Three shafts run one inside another through a robot's forearm. This is the middle one, and it turns the wrist's bend axis. Distances are from its rear end.

- It joins a steel hub at the rear, whose socket is 39.56 across and 60 deep.
- It joins a splined steel sleeve in front, 49 across outside, with a 39.56 socket from 643 to 690.
- The outer shaft's bore of 45 surrounds it from 65 to 640.
- A 20 mm shaft runs inside at up to 3,000 rpm. It is steadied by a 20 × 32 × 7 bearing whose rear face is at 625.
- Torque: 47 N m at peak, reversing; speed about 1,550 rpm.
- Both joints must run true and carry the torque without play.
- Yearly need: 300.

The torque is small and the room is tight, so a plain tube does it: S355, 40 by 4.5, sawn to 690. It clears the outer shaft by 2.5 and the inner one by 5.5 all round.

Welded ends would pull it crooked. Instead, both ends are ground between centres to 39.6 over 62 mm and shrunk into the sockets with 0.04 of press. A short taper leads each end in. At the front that gives about 22 MPa of pressure, and at a friction of 0.12 the 47 mm joint holds about 300 N m, six times the peak.

The front end is bored to 31.99 from 625 onward, so the steady bearing goes in to a shoulder with a light press. The wall left there is 3.8 mm, and the shear stress in it is only 7 MPa.

The model, in CadQuery:

```python
"""Middle shaft, along z. Its rear end lies at z = 260, so every z here is 260 more than the distance from that end."""

import cadquery as cq

SNUG = 0.01
BEARING = {"6804": (20, 32, 7)}
TUBE_SKIM = 0.4
START, END = 260, 950
DIAMETER, BORE = 40, 31
TUBE_SEAT, STEADY_X = 62, 885  # length of a ground end; the inner shaft's bearing in the middle tube, which puts its whirl at 5,700 rpm


def ground_ends(diameter, start, end):
    """Points (radius, z) along the two ground ends of a tube, each with a taper that leads it in."""
    r = (diameter - TUBE_SKIM) / 2
    return [[(r - 0.25, z), (r, z + 3 * k), (r, z + TUBE_SEAT * k), (diameter / 2, z + (TUBE_SEAT + 1) * k)][::k] for z, k in ((start, 1), (end, -1))]


STEADY_SEAT = BEARING["6804"][1] - SNUG

rear, front = ground_ends(DIAMETER, START, END)

shaft = (
    cq.Workplane("XZ")
    .polyline([(BORE / 2, START), *rear, *front, (BORE / 2, END)])
    .close()
    .revolve(360, (0, 0), (0, 1))
)
steady_seat = cq.Workplane("XY", origin=(0, 0, STEADY_X)).circle(STEADY_SEAT / 2).extrude(END - STEADY_X)

result = shaft.cut(steady_seat)
```
